A battery corkscrew's lid holds two contacts, each joining one pair of AA cells whose axes are 15 mm apart; with 300,000 products that makes 600,000 a year. One end meets a plus pip up to 5.5 mm across, the other has a 5.6 mm coil spring soldered to it, and both are pressed with 4.5 N and rub round by 26° as the lid turns. The lid offers two 1.5 mm posts, 3.6 mm apart and midway between the cells, inside a 33.6 mm circle; the twin contact's centreline runs parallel 15 mm away and must not touch, and the current reaches 3.8 A.

A flat strip is enough, since the spring already gives the contact its travel. I blank it from 0.3 mm mild steel. Over 15 mm its resistance is about 0.13 µΩ m × 15 mm / 2.1 mm² = 1 mΩ, which loses 4 mV at 3.8 A, so dearer brass would gain nothing. Nickel plating stops rust, takes solder and stands the rubbing.

At 22 mm long, the strip reaches 3.5 mm past each cell's axis, so pip and spring both land fully on it. At 7 mm wide, it leaves 8 mm to its twin, and its corners stay inside the lid's circle.

Two 1.6 mm holes fit over the posts, whose ends can be melted into heads. Two posts rather than one stop the strip from turning when the lid is twisted. The corners are rounded by 0.5 mm for the blanking die.

The model, in CadQuery:

```python
"""Bridge."""

import cadquery as cq

BRIDGE_T, BRIDGE_W, BRIDGE_L, BRIDGE_HOLES = 0.3, 7, 22, [(-1.8, 0), (1.8, 0)]
POST_HOLE = 1.6
CORNER = 0.5

result = (
    cq.Workplane("XY")
    .box(BRIDGE_L, BRIDGE_W, BRIDGE_T, centered=(True, True, False))
    .edges("|Z")
    .fillet(CORNER)
    .cut(
        cq.Workplane("XY")
        .pushPoints(BRIDGE_HOLES)
        .circle(POST_HOLE / 2)
        .extrude(BRIDGE_T)
    )
)
```
